Design the tube that joins the two end caps of an electric cylinder and houses its piston.

The piston is 44.5 mm long on 31.9 mm bands. It travels 75 mm, plus 2 mm at each end, between bumpers whose faces stand 6.5 mm inside the rear end and 7 mm inside the front. Both caps are 45 mm square with 31.97 mm spigots, four M4 screws on 35 x 18 mm and a 3 mm pin at 19.3 mm radius: below the axis at the rear, beside it at the front.

Underneath sits a guide block, from 48 to 149 mm ahead of the rear end. It brings M5 screws, 33 mm apart, and centreline 3 mm pins, both at 66 and 116 mm. On top, users fit two magnetic switches for 4 mm round grooves. An M5 breather, also the grease port, must be reached from the left over a guide rod whose top is 5 mm above the axis.

A jam pulls with 2,300 N. We need 500 a year.

The length follows from the travel: 6.5 + 44.5 + 79 + 7 = 137 mm. Bore and switch grooves run the whole way, so I extrude the section in 6063-T6, saw it, face the underside and cut the 32 mm bore parallel to it. Anodising finishes it.

A 45 mm square leaves the corners and sides thick enough for threads. The M4 holes sit between bore and side flute, with 1.7 mm of wall toward the bore. The jam load is small here: 2,300 N over about 1,100 mm² is 2 MPa.

Two C-grooves, 16 mm apart, have a 3.4 mm mouth. One is opened to 5.5 mm for 33 mm at the rear, the other at the front, so a switch drops in at each end. The M5 port is 27 mm from the rear end, clear of the guide block, and 7 mm above the axis, so a small key passes over the rod. The two pin positions differ, so the barrel fits one way only.

CAD program (CadQuery, mm):

```python
"""Barrel. It is built along z, forward from its rear end at z = 0, with y up and +x to the left."""

import math
import cadquery as cq

LEAD_IN = 0.5  # chamfer on the bore's ends; the drill also goes so much deeper than each pin hole
DRILL_ANGLE = 140
PITCH = {3: 0.5, 4: 0.7, 5: 0.8, 6: 1}  # ISO coarse threads
DOWEL_DRILL = 2.8
DOWEL_HOLE = 4.5
DOWEL_FREE = 3.05  # a pin is driven into H7 in one part and slips into this in the other, which shuts it in
DOWEL_R = 19.3  # the rear cap's pin lies below the axis and the front cap's beside it, so the barrel fits one way only
HOUSING_L = 56
BARREL_W, BARREL_L, BARREL_R = 45, 137, 2.5
BORE = 32
WAIST_W, WAIST_DEPTH = 26, 1  # a shallow flute runs along each side
SLOT_PITCH, SLOT_MOUTH = 16, 3.4
SLOT_D, SLOT_DROP = 4.3, 2.7  # C-slot for 4 mm round-groove magnetic switches
ENTRY_W, ENTRY_L = 5.5, 33  # the lips are milled away where a switch drops in
CAP_SCREW = 4
CAP_SCREWS_X = 35
CAP_SCREWS_Y = 18
CAP_TAP = 11
PORT_D = 5
PORT_Z = 27
PORT_RISE = 7
REAR_CAP_T = 12
BLOCK_Y = 116
BLOCK_SCREW = 5
BLOCK_SCREWS_X = 33
BLOCK_SCREWS_Z = (18, 68)
BLOCK_TAP = 8.3
REAR_CAP_Y = HOUSING_L
BARREL_Y = REAR_CAP_Y + REAR_CAP_T


def grid(width, height):
    """The four corners of a centred hole pattern."""
    return [(sx * width / 2, sy * height / 2) for sx, sy in ((-1, -1), (1, -1), (1, 1), (-1, 1))]


REAR_DOWEL, FRONT_DOWEL = (0, -DOWEL_R), (DOWEL_R, 0)
CAP_SCREWS = grid(CAP_SCREWS_X, CAP_SCREWS_Y)
PORT = (BARREL_W / 2 - WAIST_DEPTH, PORT_RISE, PORT_Z)
BLOCK_SCREWS = [(side * BLOCK_SCREWS_X / 2, z) for z in BLOCK_SCREWS_Z for side in (-1, 1)]  # x, z on the block
BLOCK_DOWELS = [(0, z) for z in BLOCK_SCREWS_Z]
BLOCK_ON_BARREL = BLOCK_Y - BARREL_Y


def drill_point(d):
    return d / 2 / math.tan(math.radians(DRILL_ANGLE / 2))


def tap_drill_depth(d, depth):
    return depth + 2 * PITCH[d]


def turned(*outline):
    """A solid of revolution about z from (diameter, z) points."""
    return cq.Workplane("XZ").polyline([(d / 2, z) for d, z in outline]).close().revolve(360, (0, 0, 0), (0, 1, 0))


def blind_hole(d, depth, drill, drilled):
    """A tapped or reamed hole down from z = 0, with the rest of its drilled hole and the drill's point."""
    return turned((0, 0), (d, 0), (d, -depth), (drill, -depth), (drill, -drilled), (0, -drilled - drill_point(drill)))


def tapped_hole(d, depth):
    return blind_hole(d, depth, d - PITCH[d], tap_drill_depth(d, depth))


def dowel_hole(d):
    return blind_hole(d, DOWEL_HOLE, DOWEL_DRILL, DOWEL_HOLE + LEAD_IN)


def holes(plane, points, hole):
    """Copies of a hole, sunk into a face at points on its plane."""
    return cq.Workplane(plane).pushPoints(points).eachpoint(lambda place: hole.val().moved(place), True)


half = BARREL_W / 2

# The extruded profile: bore, two switch slots and a flute on each side
slots = (
    cq.Workplane("XY")
    .pushPoints([(side * SLOT_PITCH / 2, half - SLOT_DROP) for side in (-1, 1)])
    .circle(SLOT_D / 2)
    .extrude(BARREL_L)
    .pushPoints([(side * SLOT_PITCH / 2, half) for side in (-1, 1)])
    .rect(SLOT_MOUTH, 2 * SLOT_DROP)
    .extrude(BARREL_L)
)
flute = (
    cq.Workplane("XY")
    .polyline([
        (half, -WAIST_W / 2),
        (half, WAIST_W / 2),
        (half - WAIST_DEPTH, WAIST_W / 2 - WAIST_DEPTH),
        (half - WAIST_DEPTH, -WAIST_W / 2 + WAIST_DEPTH),
    ])
    .close()
    .extrude(BARREL_L)
)
barrel = (
    cq.Workplane("XY")
    .rect(BARREL_W, BARREL_W)
    .extrude(BARREL_L)
    .edges("|Z")
    .fillet(BARREL_R)
    .cut(cq.Workplane("XY").circle(BORE / 2).extrude(BARREL_L))
    .edges(cq.selectors.RadiusNthSelector(-1))
    .chamfer(LEAD_IN)
    .cut(slots)
    .cut(flute)
    .cut(flute.mirror("YZ"))
)

# Cap screws and pins; x runs the other way on the rear face
rear = cq.Plane(origin=(0, 0, 0), xDir=(-1, 0, 0), normal=(0, 0, -1))
front = cq.Plane(origin=(0, 0, BARREL_L), xDir=(1, 0, 0), normal=(0, 0, 1))
for face, pin in ((rear, REAR_DOWEL), (front, FRONT_DOWEL)):
    barrel = barrel.cut(holes(face, CAP_SCREWS, tapped_hole(CAP_SCREW, CAP_TAP)))
    barrel = barrel.cut(holes(face, [pin], dowel_hole(DOWEL_FREE)))

# one switch drops in at each end
entries = (
    cq.Workplane("XZ", origin=(0, half, 0))
    .pushPoints([(-SLOT_PITCH / 2, 0), (SLOT_PITCH / 2, BARREL_L)])
    .slot2D(2 * ENTRY_L, ENTRY_W, 90)
    .extrude(SLOT_DROP)
)
barrel = barrel.cut(entries)

# Guide block's screws and pins, in the underside
bottom = cq.Plane(origin=(0, -half, BLOCK_ON_BARREL), xDir=(1, 0, 0), normal=(0, -1, 0))
barrel = barrel.cut(holes(bottom, BLOCK_SCREWS, tapped_hole(BLOCK_SCREW, BLOCK_TAP)))
barrel = barrel.cut(holes(bottom, BLOCK_DOWELS, dowel_hole(DOWEL_FREE)))

barrel = barrel.cut(cq.Workplane("YZ", origin=PORT).circle(PORT_D / 2).extrude(-half))

result = barrel
```
